A glass culture vessel stands in this holder, which carries up to 40 W between it and a thermoelectric element below. Heights count from the plastic plinth's top, on the vessel's axis: the glass is 100 +0/−0.2 mm across with a flat 76 mm base on a 1 mm heat-conducting pad, its clamping collar starts 134 mm above that pad, and the element's 40 x 40 mm face lies 22 mm below the plinth's top, reached through a 66.6 mm hole. M4 screws come up through the plinth on a 68 mm square, two more at 26 mm to the left and right draw a heat sink against the element, and an O-ring of 113 mm outside diameter in the plinth must be covered. The operator looks in from the front, a camera's axis crosses the rear at about 44 mm, broth may run down the outside, and 160 are made a year.

Heat has to spread from a 40 mm square to the whole vessel, so the cup is one piece of 6061, turned from a billet with no joint in the heat path. A 66 mm pedestal covers the element's 57 mm diagonal and leaves room for the two sink screws beside it.

The floor is 15 mm thick. It takes the plinth screws' blind holes, which end 3 mm below the inside, so broth cannot leak through. The bore is 100.5 mm: 0.25 to 0.35 mm of air round the glass, close enough to pass heat and loose enough to lift the vessel out. The pad itself costs 40 × 0.001 / (3 × 0.00454) = 3 K at 3 W/m K.

The outside is 119 mm, which covers the O-ring and leaves a 9 mm wall. At 96 mm high, the cup stays well below the collar. A slot 32 mm wide is milled through front and rear from 28 mm upward, for eye and camera. The contact faces stay free of paint.

CAD program (FreeCAD, mm):

```python
"""Cup."""

import FreeCAD as App
import Part
from FreeCAD import Vector

PITCH = {3: 0.5, 4: 0.7, 5: 0.8, 8: 1.25, 12: 1.75}  # coarse threads
CUP_D, CUP_H, CUP_FLOOR, CUP_SLOT_W, CUP_SLOT_Z = 119, 96, 15, 32, 28
PEDESTAL_D, PEDESTAL_H, CUP_SCREW_PITCH, SINK_SCREW_X = 66, 22, 68, 26
GLASS_D = 100
CUP_OUT = [(PEDESTAL_D - 1, -PEDESTAL_H), (PEDESTAL_D, 0.5 - PEDESTAL_H), (PEDESTAL_D, 0), (CUP_D, 0), (CUP_D, CUP_H - 0.5), (CUP_D - 1, CUP_H)]
CUP_IN = [(0, CUP_FLOOR), (GLASS_D + 0.5, CUP_FLOOR), (GLASS_D + 0.5, CUP_H - 1), (GLASS_D + 2.5, CUP_H)]
SIDES = (-1, 1)


def grid(a, b):
    return [(i * a / 2, j * b / 2) for i in SIDES for j in SIDES]


def turned(outside, inside):
    """A solid of revolution about z from its outside and its bore."""
    profile = outside + inside[::-1] + [(0, outside[0][1])]
    points = [Vector(d / 2, 0, z) for d, z in profile]
    face = Part.Face(Part.makePolygon(points + points[:1]))
    return face.revolve(Vector(0, 0, 0), Vector(0, 0, 1), 360)


def block(x, y, z):
    """A box between two values on each axis."""
    return Part.makeBox(x[1] - x[0], y[1] - y[0], z[1] - z[0], Vector(x[0], y[0], z[0]))


def bore(part, points, d, start, end):
    """Takes round holes out of the part."""
    return part.cut([Part.makeCylinder(d / 2, end - start, Vector(x, y, start)) for x, y in points])


def tapped(part, points, d, mouth, deep):
    """Blind tapped holes that enter from below: the thread, and three pitches of core hole above it."""
    part = bore(part, points, d, mouth, mouth + deep)
    return bore(part, points, d - PITCH[d], mouth, mouth + deep + 3 * PITCH[d])


CUP_SCREWS = grid(CUP_SCREW_PITCH, CUP_SCREW_PITCH)
CUP_THREAD, PEDESTAL_THREAD = 10, 14
SINK_SCREWS = [(s * SINK_SCREW_X, 0) for s in SIDES]

cup = turned(CUP_OUT, CUP_IN)
cup = cup.cut(block((-CUP_SLOT_W / 2, CUP_SLOT_W / 2), (-CUP_D, CUP_D), (CUP_SLOT_Z, CUP_H)))
cup = tapped(cup, CUP_SCREWS, 4, 0, CUP_THREAD)
cup = tapped(cup, SINK_SCREWS, 4, -PEDESTAL_H, PEDESTAL_THREAD)

result = cup.removeSplitter()
Part.show(result)
```
